Design the rail body that holds two hardened 12 mm rods, 78 mm apart and 20 mm above its base, for a trolley whose rollers press on them from outside with up to 1,750 N each sideways and 500 N each downward. It is screwed to a 1,000 mm beam by M8 screws with heads 13 mm across and 5 high, into T-nuts in two slots at ±22.5 mm from the centre line; loose keys 10 mm wide stand 3.6 mm up out of one slot, and a strip 63.4 mm wide snaps in on top with two barbed legs 10.1 mm apart over their outsides, hooking 9.5 mm below its edges. A belt passes 32 mm above the base, the roller rims come within 43 mm of the centre line, and 1,000 are made a year for dry indoor use.

The rods, the strip and the keys all run lengthwise, so one extruded 6063-T6 section does the work, and only the screw holes are drilled.

The body is 82 mm wide and 30 high, clear of rims and belt. Each rod groove reaches 2 mm past the rod's centre. Its mouth is 2 x √(6² − 2²) = 11.3 mm, so a 12 mm rod stays in once the lips are rolled onto it, and 4 mm of it stands out for the roller. The rollers press the rods into the grooves, not out of them.

Two 14 mm channels sink the screw heads below the strip. Their seat at 18.5 mm lets an M8 x 30 reach 11.5 mm into the beam's slot. There are 20 holes of 8.5 mm at 100 mm pitch. Grooves 10.2 mm wide and 4 deep take the keys from below. Three hollow chambers save metal.

CAD program (build123d, mm):

```python
"""Guide profile."""

from build123d import *

GRID = 45
CELL = GRID / 2
SLOT_W = 10.2
BEAM_L = 1000
GUIDE_W, GUIDE_H, GUIDE_LEDGE, GUIDE_SEAT, GUIDE_LIP = 82, 30, 28.5, 18.5, 19
GUIDE_CHANNEL, GUIDE_GROOVE, GUIDE_PITCH, GUIDE_HOLE_D = 14, 4, 100, 8.5
GUIDE_SCREWS = [GUIDE_PITCH / 2 + k * GUIDE_PITCH for k in range(BEAM_L // GUIDE_PITCH)]
ROD_D = 12
ROD_Y = 39
ROD_H = 20
STRIP_W = 63.4
SIDES = (-1, 1)


def outline(points, radius=0, plane=Plane.XY):
    """A closed outline through points, with its corners rounded."""
    with BuildSketch(plane) as sketch:
        with BuildLine():
            if radius:
                FilletPolyline(*points, radius=radius, close=True)
            else:
                Polyline(*points, close=True)
        make_face()
    return sketch.sketch


def symmetric(half):
    """The points of a half outline and of its mirror image about the upright axis."""
    return [*half, *[(-u, v) for u, v in reversed(half)]]


GUIDE_HOLES = [(x, side * CELL) for side in SIDES for x in GUIDE_SCREWS]


def guide_section():
    edge, recess, groove, channel = GUIDE_W / 2, STRIP_W / 2 + 0.3, SLOT_W / 2, GUIDE_CHANNEL / 2
    with BuildSketch() as section:
        add(outline(symmetric([
            (CELL - groove, 0), (CELL - groove, GUIDE_GROOVE), (CELL + groove, GUIDE_GROOVE), (CELL + groove, 0), (edge, 0),
            (edge, GUIDE_H - 2), (edge - 3, GUIDE_H), (recess, GUIDE_H), (recess, GUIDE_LEDGE),
            (CELL + channel, GUIDE_LEDGE), (CELL + channel, GUIDE_SEAT), (CELL - channel, GUIDE_SEAT), (CELL - channel, GUIDE_LEDGE),
            (groove, GUIDE_LEDGE), (groove, GUIDE_LIP), (10, GUIDE_LIP), (10, 16), (8, 14)]), 0.5))
        with Locations((0, 7.2)):
            SlotOverall(28, 8.6, mode=Mode.SUBTRACT)
        with Locations(*[(side * 34.2, 7.2) for side in SIDES]):
            RectangleRounded(8.4, 8.6, 2, mode=Mode.SUBTRACT)
        with Locations(*[(side * ROD_Y, ROD_H) for side in SIDES]):
            Circle(ROD_D / 2, mode=Mode.SUBTRACT)
    return section.sketch


with BuildPart() as guide:
    extrude(Plane.YZ * guide_section(), BEAM_L, dir=(1, 0, 0))
    with Locations(*GUIDE_HOLES):
        Hole(GUIDE_HOLE_D / 2)

result = guide.part
```
